Behind the robot's plastic nose stands a wall that carries it. Datum: centre of the nose seam, y to the left, z up.

- A welded band, 1.5 thick, surrounds the wall. Its outer face runs through (±178, −163), (±214, −135), (±214, 59) and (±146, 163).
- Three stays from the box behind end in M8 threads at (42, −15) and (±130, −148).
- The nose weighs about 4 kg, centred 100 ahead. It has M4 threads at (±196, −105) and (±196, 30).
- A steel channel, 92 wide, passes through from z −150 to −101.
- Cables of up to 8 mm pass near (−45, 58), (86, 44) and (102, 106).
- A 140 g junction box sits in front, on M4 screws at (0, 24) and (0, 116). An earthing screw M4 goes at (0, −56).

Wet, dusty air; hands reach in. 100 a year.

A flat wall is enough: the nose hangs on it with 40 N at 100 mm, only 4 N m, spread over three stays. I laser-cut it from 2 mm DC01 sheet, which welds readily to the thin band, and it's painted with the band on. A circle of 16 mm is masked on the front round the earthing hole and round the upper stay's hole, so that the earthing lead's tag and the stay screw's head bear on bare steel; both spots are greased once the screws are tight.

The outline lies 1.5 inside the band's outer face, so the wall drops into the band. Two large windows let the cables through and leave a frame about 34 wide at the sides for the nose screws. Between the windows a web stays for the junction box, the earthing screw and the upper stay. The channel's slot is 98 wide and 60 high, with 2 mm of room below the channel, 3 at each side and 9 above. The stay holes are 9 mm and the nose holes 4.5. The junction box gets 5.4 mm holes for clinch nuts, because 2 mm is too thin for an M4 thread. The edges of outline, windows and slot are broken 0.3.

The model, in CadQuery:

```python
"""Bulkhead. Its x and y are the brief's y and z; its z runs forward from the back face, which lies 5 behind the seam."""

import cadquery as cq

CLEAR = {3: 3.4, 4: 4.5, 5: 5.5, 6: 6.6, 8: 9, 10: 11, 12: 13.5, 16: 17.5}
CLINCH_D = 5.4
EDGE_BREAK = 0.3  # on the cut edges of plates that a hand meets
STAYS = [(42, 705), (-130, 572), (130, 572)]
JUNCTION = (80, 56, 36)
EAR = 6
NOSE_Z = 720  # the nose's corners are (x, y, z above this height)
SEAM_TOP, SEAM_UPPER, SEAM_LOWER, SEAM_BOTTOM = (0, 146, 163), (0, 214, 59), (0, 214, -135), (0, 178, -163)
NOSE_BLOCKS = [(y, z) for y in (-196, 196) for z in (-105, 30)]
COLLAR_T = 2
BAND_T = 1.5
NOSE_JUNCTION_Z = 70
NOSE_BOND = (0, -56)
BRACKET_Z = 570
BRACKET_HALF = 46
BRACKET_H = (56, 36)
SIDES = (-1, 1)


def outline(points, r):
    """A polygon of the sheet's thickness; r rounds its corners."""
    return cq.Workplane("XY").polyline(points).close().extrude(COLLAR_T).edges("|Z").fillet(r)


def rounded(x0, x1, y0, y1, r):
    return outline([(x0, y0), (x1, y0), (x1, y1), (x0, y1)], r)


def break_edges(sheet):
    """Breaks the cut edges of a sheet. Blanks that are too large for the tumbler are brushed so."""
    return sheet.faces("|Z").edges().chamfer(EDGE_BREAK)


def ears(length):
    return [(side * (length / 2 + EAR), 0) for side in SIDES]


SEAM = [p[1:] for p in (SEAM_BOTTOM, SEAM_LOWER, SEAM_UPPER, SEAM_TOP)]

bulkhead = (
    cq.Workplane("XY")
    .polyline(SEAM + [(-y, z) for y, z in SEAM[::-1]])
    .close()
    .offset2D(-BAND_T)
    .extrude(COLLAR_T)
    .edges("|Z")
    .fillet(5)
)
for side, inner in zip(SIDES, ([(18, 140), (18, -80), (70, -80), (70, -132)], [(56, 140), (56, -132)])):
    window = [*inner, (178, -132), (178, 66), (130, 140)]
    bulkhead = bulkhead.cut(outline([(side * y, z) for y, z in window], 10))
bulkhead = bulkhead.cut(
    rounded(-BRACKET_HALF - 3, BRACKET_HALF + 3, BRACKET_Z - NOSE_Z - 2, BRACKET_Z - NOSE_Z + BRACKET_H[0] + 2, 3)
)

# the holes keep their sharp edges
bulkhead = (
    break_edges(bulkhead)
    .faces(">Z")
    .workplane(origin=(0, 0, 0))
    .pushPoints([(y, z - NOSE_Z) for y, z in STAYS])
    .hole(CLEAR[8])
    .faces(">Z")
    .workplane(origin=(0, 0, 0))
    .pushPoints([*NOSE_BLOCKS, NOSE_BOND])
    .hole(CLEAR[4])
    .faces(">Z")
    .workplane(origin=(0, 0, 0))
    .pushPoints([(0, NOSE_JUNCTION_Z + z) for z, _ in ears(JUNCTION[0])])
    .hole(CLINCH_D)
)

result = bulkhead
```
